A sprung wheel arm on an indoor robot swings 4.6 degrees either way about this part, which must come out for service from the wheel's side. The arm has two bushes of 12 mm bore, 9 mm long, with their middles 13 mm apart; they sit between two 6 mm steel lugs, 22.6 mm apart, with reamed 12 mm holes. The tyre runs 58 mm outboard of the arm's middle and brings up to 564 N upward and 176 N lengthwise, and a wall stands 18.7 mm beyond the inner lug. Yearly need: 300.

The offset tyre matters more than its direct load: √(564² + 176²) x 58 mm gives 34 N·m, which the lugs take as 1,200 N each over 28.6 mm. With half the direct load, one lug carries 1,500 N. At a bush's middle, 7.8 mm from a lug's, the bending is 11.7 N·m. A 12 mm pin has a section modulus of 168 mm³, so it works at about 70 MPa, easy for C45.

I turn it from bar to 11.96 mm, which slides through the reamed holes and the bushes. A 16 mm head, 3 mm thick, stops it on the wheel's side. At the other end a 9 mm groove takes a DIN 6799 clip, so it comes out without a press.

There are 35.2 mm between head and groove for 34.6 mm of lugs and gap. The end stands about 4 mm past the inner lug, well short of the wall, and is chamfered to find the bushes. Zinc plating protects it.

CAD program (CadQuery, mm):

```python
"""Pivot pin."""

import cadquery as cq

ARM_W = 20
PIN_D = 12
BUSH_FLANGE = 1
PIVOT_LUG_T = 6
PIVOT_PLAY = 0.3
PIVOT_HALF = ARM_W / 2 + BUSH_FLANGE + PIVOT_PLAY


def half_section(profile):
    """The sketch of a turned piece, from (diameter, z) corners."""
    return cq.Workplane("XZ").polyline([(d / 2, z) for d, z in profile]).close()


PIN_GRIP = 2 * (PIVOT_HALF + PIVOT_LUG_T + PIVOT_PLAY)
PIN_RUN = PIN_D - 0.04
PIVOT_PIN = [(0, 3), (15, 3), (16, 2.5), (16, 0), (PIN_RUN, 0), (PIN_RUN, -PIN_GRIP), (9, -PIN_GRIP), (9, -PIN_GRIP - 1.15),  # groove for DIN 6799 9
             (PIN_RUN, -PIN_GRIP - 1.15), (PIN_RUN, -PIN_GRIP - 3), (PIN_RUN - 2, -PIN_GRIP - 4), (0, -PIN_GRIP - 4)]

result = half_section(PIVOT_PIN).revolve(360, (0, 0, 0), (0, 1, 0))
```
